- Holds up a beach robot's digging section when its lift actuators are unpinned, and sets its lowest position. 40 a year.
- Lower end: swings on a 20 mm chromed bar that moves with the digging section. Discs of 56 mm keep it central on the bar.
- Upper end: a fixed 8 mm pin with 16 mm of free length.
- Distance from bar to pin: 285 mm at the lowest position, where this part must stop the movement, and 222 at the highest. Another stop acts there, so this one must not.
- Room: a gap 34 mm wide between two battery trays.
- Load: up to about 1.5 kN of pull when the section hangs on it.
- Salt, sand, no greasing.

One flat link with a slot does both jobs. The pin runs freely along the slot in normal use, and its far end catches the pin at 285 mm. The near end lies at 217, which leaves 5 mm unused at the top so that the other stop always acts first.

The load is small: 1,500 N on an 8 mm pin in 12 mm of plate is 16 MPa of bearing pressure. Aluminium 5052 carries it and stands salt well. The thickness comes from the pivot, where two flanged polymer bushes, each 6 mm long, are pressed in from both sides and run dry.

The blank is laser-cut and the 23 mm bush hole reamed. The outline tapers from 56 mm round the bar, matching the discs, to 32 mm round the slot's end. The slot is 8.5 mm wide.

CAD program (build123d, mm):

```python
"""Stay. It swings on the cross bar, and its slot runs on a pin of the frame. The slot's far end is the pickup's lower stop: with the rams unpinned, the pickup hangs on it."""

from math import acos, atan2, cos, degrees, dist, hypot, radians, sin
from build123d import *

Z = Vector(0, 0, 1)


def polar(radius, angle, centre=(0, 0)):
    return centre[0] + radius * cos(radians(angle)), centre[1] + radius * sin(radians(angle))


def along(origin, angle, run, rise=0):
    """The point that lies run along a slope from origin, and rise above it."""
    return polar(rise, angle + 90, polar(run, angle, origin))


PIVOT_AT, LIFT_RANGE, WORK = (235, 590), (-3.5, 3.5), -2  # it stands with its blade just off the ground and works 2 degrees lower; at the lowest the blade is 54 deep
BUSH_D = 23
CROSS_BAR_AT = (-600, 255)
BAR_DISC = (56, 12)
STAY_T = 12
STAY_PIN = (8, 16)
STAY_PIN_AT = (-468, 490)
STAY_SPARE = 5  # left in its slot with the pickup at its upper stop


def lifted(point, lift):
    """Where a point of the working pickup lies at that angle of its lift."""
    return along(PIVOT_AT, WORK - lift, point[0] - PIVOT_AT[0], point[1] - PIVOT_AT[1])


def wrap(wheels, grow=0):
    """The closed line anticlockwise round wheels (x, y, radius), grow outside them."""
    leaves = [degrees(atan2(b[1] - a[1], b[0] - a[0]) - acos((a[2] - b[2]) / hypot(b[0] - a[0], b[1] - a[1]))) for a, b in zip(wheels, wheels[1:] + wheels[:1])]
    edges = []
    for k, wheel in enumerate(wheels):
        after, sweep = wheels[(k + 1) % len(wheels)], (leaves[k] - leaves[k - 1]) % 360
        edges.append(Edge.make_three_point_arc(*[polar(wheel[2] + grow, leaves[k - 1] + sweep * f, wheel) for f in (0, 0.5, 1)]))
        edges.append(Edge.make_line(polar(wheel[2] + grow, leaves[k], wheel), polar(after[2] + grow, leaves[k], after)))
    return Wire(edges)


far, near = (dist(lifted(CROSS_BAR_AT, lift), STAY_PIN_AT) - spare for lift, spare in zip(LIFT_RANGE, (0, STAY_SPARE)))
with BuildPart() as part:
    with BuildSketch():
        add(Face(wrap([(0, 0, BAR_DISC[0] / 2), (far, 0, 16)])))
        Circle(BUSH_D / 2, mode=Mode.SUBTRACT)
        with Locations(((near + far) / 2, 0)):
            SlotCenterToCenter(far - near, STAY_PIN[0] + 0.5, mode=Mode.SUBTRACT)
    extrude(amount=STAY_T, dir=Z)

result = part.part
```
